The leading blade of a floor scrubber's squeegee. It lets dirty water in and closes the front of the suction channel.

- Datum: the centre of the blade's curve. The blade lies on the rear face of a steel wall with a radius of 698 mm, which spans 29.7° to each side.
- A beam closes the channel's top as far as the wall's ends. In work its underside is 52 mm above the floor, and the wall ends 20 mm above the floor.
- A steel band behind the blade clamps it with five M5 screws, 13.5° apart and 16 mm below the beam.
- The rear blade's inner face has a radius of 503 mm about a point 265 mm behind the datum. The two blades must meet at their ends, beyond the wall.
- The scrubbed path is 500 mm wide. Air leaves by a pipe of 34 mm bore.
- Grit, water, mild detergent. 500 a year, plus spares.

A blade that rubs over grit needs a soft rubber that resists wear and tearing, so it is natural rubber, 4 mm thick. It is cut flat from sheet. The wall and band bend it to its curve, so it needs no mould.

It is 56 mm high, and the beam works 52 mm above the floor. The edge therefore bends by 4 mm and stays in contact over small hollows.

Eight notches, each 6 mm wide and 12 mm high, let the water under. They stand 6° apart out to 21° on each side, or 250 mm from the middle, which matches the scrubbed path. Together they open at most 576 mm², less than the pipe's 908, so the air moves fastest where the water enters, with the channel's ends plugged as below.

The blade spans 33.5° to each side. It runs about 46 mm beyond the wall at each end, until its tips touch the rear blade. The vacuum draws the tips together, but it can't close the channel's top there. The beam ends with the wall, where the blades are held 14 mm apart, so without a plug a wedge 46 mm long, of about 330 mm², lies open upward at each end, and the two let in more air than the notches. A plug of closed-cell neoprene foam therefore fills each wedge. It is 30 mm high, and contact adhesive holds it to the blade's rear face, flush with its top. It starts against the beam's underside, 4 mm inside the beam's end, where it is 16 mm wide, and tapers over 44 mm to 3 mm. That is 1 mm more than the gap, so the rear blade squeezes it. The last 6 mm before each tip stay free, so that the tips can meet; until they do, about 7 mm² lie open there. Five 5.5 mm holes take the clamp screws.

CAD program (CadQuery, mm):

```python
"""Front blade, built about the centre of its curve. x runs to the rear; z is up from the floor with the squeegee lifted, 49 mm higher than in work."""

import cadquery as cq

BEAM_Z = 101
BLADE_Z = 45
WALL_Z = 69
FRONT_ARC, REAR_ARC = (-384, 702), (-119, 503)  # centre, along the machine, and radius of the blade faces that the bands press on
BLADE_THICK = 4
FRONT_WALL_SPAN = 29.7  # degrees to each side, where the channel ends open
FRONT_SPAN = 33.5  # the blades run on beyond it until their tips meet, and the vacuum draws these together
FRONT_PITCH, BAND_SCREW_Z = 13.5, 85  # degrees between the five screws of a band


def sector(radii, z, angles):
    """A part of a ring; each of the three is a range."""
    return (
        cq.Workplane("XZ")
        .moveTo(radii[0], z[0])
        .lineTo(radii[1], z[0])
        .lineTo(radii[1], z[1])
        .lineTo(radii[0], z[1])
        .close()
        .revolve(angles[1] - angles[0], (0, 0, 0), (0, 1, 0))
        .rotate((0, 0, 0), (0, 0, 1), angles[0])
    )


NOTCHES, NOTCH = [-21 + 6 * k for k in range(8)], (6, 12)  # let the water under the front blade
# Foam plugs, glued on, close the channel's top beyond the beam: degrees, z range, and how far the rear blade squeezes them
PLUG_SPAN, PLUG_Z, PLUG_SQUEEZE = (FRONT_WALL_SPAN - 0.3, FRONT_SPAN - 0.5), (WALL_Z + 2, BEAM_Z), 1


def end_plug(way):
    """The foam between the two blades at one end, drawn free; it starts inside the rubber, so that the two make one solid."""
    plug = sector((FRONT_ARC[1] - BLADE_THICK / 2, FRONT_ARC[1] + 20), PLUG_Z, sorted(way * a for a in PLUG_SPAN))
    rear_blade = cq.Workplane("XY", origin=(REAR_ARC[0] - FRONT_ARC[0], 0, 0)).cylinder(300, REAR_ARC[1] + PLUG_SQUEEZE)
    return plug.intersect(rear_blade)


hole = 5.5
r = FRONT_ARC[1] - BLADE_THICK

strip = sector((r, r + BLADE_THICK), (BLADE_Z, BEAM_Z), (-FRONT_SPAN, FRONT_SPAN))
for way in (-1, 1):
    strip = strip.union(end_plug(way))

screw_hole = cq.Workplane("YZ", origin=(r - 1, 0, BAND_SCREW_Z)).circle(hole / 2).extrude(BLADE_THICK + 2)
for k in range(-2, 3):
    strip = strip.cut(screw_hole.rotate((0, 0, 0), (0, 0, 1), k * FRONT_PITCH))

notch = cq.Workplane("XY").box(3 * BLADE_THICK, NOTCH[0], 2 * NOTCH[1]).translate((r, 0, BLADE_Z))
for a in NOTCHES:
    strip = strip.cut(notch.rotate((0, 0, 0), (0, 0, 1), a))

result = strip
```
